- Carries a customer's finger on an air gripper and turns a wedge's axial stroke into 4.2 mm of travel away from the gripper's axis.
- Datum: gripper axis and the body's front face; depths run into the body, jaw closed.
- Body guide, as cut: neck 8.075 mm wide to depth 7, then a slot 14 mm wide to depth 11, its inner corners broken by 0.6 mm. Hard anodising, 25 µm thick, then takes 0.025 mm off each width and off the slot's height. The guide runs from the wedge head's 24 mm bore out to the body's 60 mm diameter.
- Wedge: slanted T-slot, 38.7° to the axis, 8 mm wide and 2.5 deep behind a 4 mm throat with 2.5 mm lips. Its floor is 2.7 mm from the axis at the wedge's tip, depth 7.55. The tip advances to depth 2.3 as the jaw opens.
- A cover fills depth 0 to 2, up to 7.4 mm from the axis.
- Finger: two M4 screws 10 mm apart, 8 mm locating width, 3 mm cross key midway; seat 3 mm in front of the body.
- Loads: 217 N, 10 mm in front of the body; from the wedge, square to its slope, 407 N closing and 451 N opening. All double if one jaw grips alone.
- Greased; 3,000 a year.

This part slides in the body and in the wedge and locates the finger, so it needs hard, accurate flanks. C45 bar is milled, hardened, ground where it slides and locates, then blackened.

- The flange is 13.7 mm wide and 3.925 mm thick in the 4 mm slot. The 8 mm neck guides sideways.
- The finger face is 18 mm long, enough for both M4 threads and the keyway between them.
- A 7.5 mm nose reaches in behind the cover with a 0.3 mm gap and ends in the T-key.
- The key is 7.6 mm wide on a 2.8 mm neck. Closed, it holds over 4.37 mm of slope, and each 2.4 mm thick wing bends at 204 × 1.5 / (4.37 × 2.4² / 6) = 73 MPa, or 146 MPa if the jaw grips alone.
- The grooves behind the key are 3.2 mm wide and open at the sides, so a wheel can grind the flanks.
- The nose tapers to 6 mm to find the wedge's slot at assembly.
- A shallow pocket in the back stores grease under the slot's roof.

The part in CadQuery (millimetres):

```python
"""Master jaw. Origin in the middle of the finger face: with the jaw closed, 17 mm from the gripper's axis and 3 mm in front of the body. +y points outward, +z into the body."""

from math import atan, cos, degrees, radians, sin, tan
import cadquery as cq

JAW_STROKE = 4  # rated
RATIO = 0.8  # of a jaw's travel to the piston's
LOST_TRAVEL = 0.25  # of the piston: takes up the play of keys and guides
STROKE = JAW_STROKE / RATIO + LOST_TRAVEL
SLOPE = degrees(atan(RATIO))  # of the wedge, to the axis
EDGE = 0.3  # broken edges and lead-ins
THREAD_LEAD = 0.15  # countersink beyond a thread's major diameter
POINT = 140  # drill point
COAT_UM = 25
COAT_ROOM = COAT_UM / 1000
RUN_PLAY = 0.05  # left after anodising
GUIDE_PLAY = RUN_PLAY + COAT_ROOM
JAW_W = 8  # fingers locate on this width, +0/-0.015
NECK_H = 7
SLOT_H = 4
SLOT_ROOF = NECK_H + SLOT_H
COVER_T = 2
JAW_PROUD = 3
JAW_INNER, JAW_L = 8, 18  # finger face of the closed jaw, from the axis
JAW_MID = JAW_INNER + JAW_L / 2
JAW_EDGE = 0.5
ROOT_R = 0.5  # of its key, its step and its grease pocket
FLANGE_W, FLANGE_R = 13.7, 0.7
FLANGE_LOW = JAW_PROUD + NECK_H + GUIDE_PLAY / 2
JAW_H = JAW_PROUD + SLOT_ROOF - GUIDE_PLAY / 2
FLANGE_LEAD = 0.6  # under its inner end
NOSE_L, NOSE_GAP = 7.5, 0.3  # reaches in over the cover
NOSE_LOW = JAW_PROUD + COVER_T + NOSE_GAP
NOSE_END = -JAW_L / 2 - NOSE_L
NOSE_TIP_W, NOSE_LEAD = 6, 2  # leads the nose into the body's slot and the key into the wedge
GREASE_L, GREASE_W, GREASE_DEPTH, GREASE_Y = 10, 3, 0.6, 2  # grease pocket in its back, always under the slot's roof
KEYWAY_W, KEYWAY_DEPTH = 3, 2  # for the finger's cross key, +0.03/0
FINGER_M, FINGER_PITCH, FINGER_DEPTH = 4, 10, 8  # finger screws
FINGER_DRILL, FINGER_DRILL_DEPTH = 3.3, 10
WEDGE_FOOT = 2.7  # distance of the wedge slot's floor from the axis, at the wedge's tip
TEE_T = 2.5
KEY_W, KEY_NECK, KEY_GAP = 7.6, 2.8, 3.2  # the grooves behind the key are open to the sides
KEY_PLAY = 0.05  # on each flank: the key is ground, the slot stays as milled and hardened
KEY_BACK = TEE_T - KEY_PLAY
WEDGE_Z = NOSE_LOW + STROKE  # its tip with the jaws closed
FINGER_HOLES = [(0, -FINGER_PITCH / 2), (0, FINGER_PITCH / 2)]
JAW_FOOT = (WEDGE_FOOT - JAW_MID, WEDGE_Z)  # the floor of the wedge's slot in the jaw's own y and z
FLANGE_END = JAW_FOOT[0] + (KEY_BACK + KEY_GAP) / cos(radians(SLOPE)) + (FLANGE_LOW - WEDGE_Z) * RATIO
NOSE_PLAN = [(NOSE_TIP_W / 2, NOSE_END), (KEY_W / 2, NOSE_END + NOSE_LEAD), (KEY_W / 2, -JAW_L / 2 - NOSE_LEAD), (JAW_W / 2, -JAW_L / 2)]


def slant(y, z):
    """The plane across a wedge key, through (0, y, z): its x is the width, its y the depth away from the axis."""
    return cq.Plane(origin=(0, y, z), xDir=(1, 0, 0), normal=(0, sin(radians(SLOPE)), cos(radians(SLOPE))))


def point_length(d):
    return d / 2 / tan(radians(POINT / 2))


finger_hole = (
    cq.Workplane("XZ")
    .polyline([
        (0, 0),
        (FINGER_M / 2 + THREAD_LEAD, 0),
        (FINGER_M / 2, THREAD_LEAD),
        (FINGER_M / 2, FINGER_DEPTH),
        (FINGER_DRILL / 2, FINGER_DEPTH),
        (FINGER_DRILL / 2, FINGER_DRILL_DEPTH),
        (0, FINGER_DRILL_DEPTH + point_length(FINGER_DRILL)),
    ])
    .close()
    .revolve(360, (0, 0, 0), (0, 1, 0))
)

jaw = (
    cq.Workplane("XZ", origin=(0, JAW_L / 2, 0))
    .moveTo(0, 0)
    .lineTo(JAW_W / 2 - JAW_EDGE, 0)
    .lineTo(JAW_W / 2, JAW_EDGE)
    .lineTo(JAW_W / 2, FLANGE_LOW - FLANGE_R)
    .tangentArcPoint((FLANGE_R, FLANGE_R))
    .lineTo(FLANGE_W / 2, FLANGE_LOW)
    .lineTo(FLANGE_W / 2, JAW_H)
    .lineTo(0, JAW_H)
    .mirrorY()
    .extrude(JAW_L + NOSE_L)
)

# Step for the centre cover, and the finger's keyway
step = (
    cq.Workplane("YZ")
    .moveTo(NOSE_END, 0)
    .lineTo(-JAW_L / 2, 0)
    .lineTo(-JAW_L / 2, NOSE_LOW - ROOT_R)
    .tangentArcPoint((-ROOT_R, ROOT_R))
    .lineTo(NOSE_END, NOSE_LOW)
    .close()
    .extrude(JAW_W, both=True)
)
keyway = cq.Workplane("XY").box(2 * JAW_W, KEYWAY_W, KEYWAY_DEPTH, centered=(True, True, False))
jaw = jaw.cut(step).cut(keyway)

# The nose narrows to the key's width and to its tip
nose_side = cq.Workplane("XY").polyline([*NOSE_PLAN, (JAW_W / 2, NOSE_END)]).close().extrude(JAW_H)
jaw = jaw.cut(nose_side).cut(nose_side.mirror("YZ"))

# Slanted T-key, with an open groove in each side
waste = (
    cq.Workplane(slant(*JAW_FOOT))
    .moveTo(0, KEY_BACK + KEY_GAP - JAW_L)
    .lineTo(JAW_L / 2, KEY_BACK + KEY_GAP - JAW_L)
    .lineTo(JAW_L / 2, KEY_BACK + KEY_GAP)
    .lineTo(KEY_NECK / 2 + ROOT_R, KEY_BACK + KEY_GAP)
    .tangentArcPoint((-ROOT_R, -ROOT_R))
    .lineTo(KEY_NECK / 2, KEY_BACK + ROOT_R)
    .tangentArcPoint((ROOT_R, -ROOT_R))
    .lineTo(KEY_W / 2, KEY_BACK)
    .lineTo(KEY_W / 2, KEY_PLAY)
    .lineTo(0, KEY_PLAY)
    .mirrorY()
    .extrude(JAW_L, both=True)
)
jaw = jaw.cut(waste)

# Lead-in under the flange
lead = (
    cq.Workplane("YZ", origin=(JAW_W / 2 + FLANGE_R, 0, 0))
    .polyline([(FLANGE_END, FLANGE_LOW), (FLANGE_END + FLANGE_LEAD, FLANGE_LOW), (FLANGE_END, FLANGE_LOW + EDGE)])
    .close()
    .extrude(JAW_W)
)
jaw = jaw.cut(lead).cut(lead.mirror("YZ"))

# Grease pocket
pocket = (
    cq.Workplane("XY", origin=(0, GREASE_Y, JAW_H))
    .slot2D(GREASE_L, GREASE_W, 90)
    .extrude(-GREASE_DEPTH)
    .faces("<Z")
    .edges()
    .fillet(ROOT_R)
)
jaw = jaw.cut(pocket)

for x, y in FINGER_HOLES:
    jaw = jaw.cut(finger_hole.translate((x, y, 0)))

result = jaw
```
